A robot's turntable is driven by a ring gear, and I need the small gear that meshes with it. The ring has 147 teeth of module 3 at 20° pressure angle, and its axis is 252 mm from yours. Take the shoulder of the reducer's shaft as datum: the ring's teeth run from 3 to 26 mm above it, and the table's underside is at 33. An end washer and its screw need 7 mm below the table.

The shaft is 20 mm in diameter and ends 24 above the shoulder. Its key is 6 wide and reaches 12.5 from the axis. Torque is 33 N m in steady work and 67 N m at peak, in both directions, at up to 100 rpm. The gears run dry of spills but in warehouse dust. We build 1,500 robots a year with one each.

The centre distance settles the tooth count: 2 × 252 / 3 − 147 = 21, enough to avoid undercut. At 25 mm wide the gear covers the ring's teeth from 3 to 25 above the shoulder, 22 mm of contact. It also stands 1 mm proud of the shaft's end, so an end washer clamps the gear and not the shaft.

At peak the teeth carry 67 / 0.0315 = 2.1 kN. That is about 100 MPa at the root over 22 mm, modest for hardened 42CrMo4. Hardening is there for wear, since this gear turns seven times for each turn of the table.

The blank is turned, broached for the keyway and hobbed, then hardened and ground in the bore. The teeth are 0.15 mm thinner than nominal for backlash. The bore has a 0.5 mm lead-in at both ends.

The model, in CadQuery:

```python
"""Pinion."""

import math
import cadquery as cq

MODULE = 3
PINION_TEETH = 21
BACKLASH = 0.15
PINION_W = 25
PINION_BORE, PINION_KEYWAY = 20, (6, 12.8)  # DIN 6885: width, and top from the axis
LEAD = 0.5  # lead-in chamfer of seats and pins


def polar(r, angle):
    return r * math.cos(math.radians(angle)), r * math.sin(math.radians(angle))


def turned(points):
    """The solid of revolution of a half section (r, z)."""
    return cq.Workplane("XZ").polyline(points).close().revolve(360, (0, 0, 0), (0, 1, 0))


def seat(d, length):
    """The room of a through bore from z = 0 up, with a lead-in at each end."""
    r = d / 2
    return turned([(0, 0), (r + LEAD, 0), (r, LEAD), (r, length - LEAD), (r + LEAD, length), (0, length)])


def gear_outline(teeth):
    """Involute spur teeth of 20 degrees; one tooth stands on +x."""
    pitch = MODULE * teeth / 2
    base, root, tip = polar(pitch, 20)[0], pitch - 1.25 * MODULE, pitch + MODULE

    def half(r):
        unwound = [math.tan(a) - a for a in (math.radians(20), math.acos(min(base / r, 1)))]
        return math.degrees((math.pi * MODULE / 2 - BACKLASH) / (2 * pitch) + unwound[0] - unwound[1])

    flank = [base, (3 * base + pitch) / 4, pitch, (pitch + tip) / 2, tip]
    outline = cq.Workplane("XY").moveTo(*polar(root, -half(base)))
    for k in range(teeth):
        angle = 360 * k / teeth
        outline = (
            outline.lineTo(*polar(base, angle - half(base)))
            .spline([polar(r, angle - half(r)) for r in flank[1:]], includeCurrent=True)
            .threePointArc(polar(tip, angle), polar(tip, angle + half(tip)))
            .spline([polar(r, angle + half(r)) for r in flank[-2::-1]], includeCurrent=True)
            .lineTo(*polar(root, angle + half(base)))
            .threePointArc(polar(root, angle + 180 / teeth), polar(root, angle + 360 / teeth - half(base)))
        )
    return outline.close()


keyway = cq.Workplane("XY").box(PINION_KEYWAY[1], PINION_KEYWAY[0], PINION_W, centered=(False, True, False))

pinion = gear_outline(PINION_TEETH).extrude(PINION_W).cut(seat(PINION_BORE, PINION_W)).cut(keyway)

result = pinion
```
